Under the bed of a rolling side support, this piece runs along the middle, holds four ribs upright and helps to spread a load of up to 29.4 kN between them. From the bed's load face down and from the bed's centre outward, the bed's underside is at 10 mm, the 10 mm thick ribs stand 53 and 159 mm to either side, solid from the bed down to 50 mm and slotted 10.4 mm wide from there to their lower edge at 92 mm, and the floor is 149 mm down. Beyond the outer ribs the bed has a hand slot at each end, from 170 to 194 mm out. Between the ribs, 135 mm rollers turn on both sides of the piece on axes 81.5 mm down, and their treads come within 7.5 mm of the middle plane; one per support makes 300 a year.

The rollers decide the thickness. Their treads leave 15 mm between them, so a 10 mm plate keeps 2.5 mm on each side. I cut it by laser from S355, like the ribs, and weld it to ribs and bed.

It is 82 mm high, from the bed's underside down to the ribs' lower edge at 92 mm. If 29.4 kN lands midway between two ribs, the moment is 29.4 x 106/4 = 779 N m, and the full section sees 70 MPa. If the ribs hold the plate rigidly, half that moment meets the 42 mm left at a slot, with 133 MPa.

Four slots, 10.4 mm wide and 40 mm deep, open towards the bed. They take the solid part of each rib, while the ribs' own slots take the rest of the plate. With the support lying upside down, the plate drops over all four ribs at once and sets their spacing for welding.

At 338 mm long it stands 5 mm past the outer ribs. The slots there keep both their walls, and there is room for a weld on each side. The bed's hand slots begin 170 mm from the centre and the plate ends at 169 mm, 1 mm short of them. With 7 mm past the ribs, each end would stand 1 mm into the room for the fingers, and 5 mm is enough for a 4 mm fillet weld.

The model, in CadQuery:

```python
"""Outrigger spine, drawn upside down, as it is welded.

x runs from the bed's centre, y from its load face towards the floor, and the middle plane lies at z = 5.
"""

import cadquery as cq

PLATE = 10
SLOT_PLAY = 0.4
ROLLER_W = 90
ROLLER_GAP = 3
RIB_PITCH = ROLLER_W + 2 * ROLLER_GAP + PLATE
RIB_YS = [(k - 1.5) * RIB_PITCH for k in range(4)]
RIB_WAIST = 92
RIB_LAP = 50

half = RIB_YS[-1] + PLATE  # 5 past the outer ribs, and 1 short of the bed's hand slots
spine = (
    cq.Workplane("XY", origin=(0, PLATE, 0))
    .box(2 * half, RIB_WAIST - PLATE, PLATE, centered=(True, False, False))
)

# slots for the ribs, open at the load face side and RIB_LAP deep
slots = (
    cq.Workplane("XY")
    .pushPoints([(y, RIB_LAP / 2) for y in RIB_YS])
    .rect(PLATE + SLOT_PLAY, RIB_LAP)
    .extrude(PLATE)
)

result = spine.cut(slots)
```
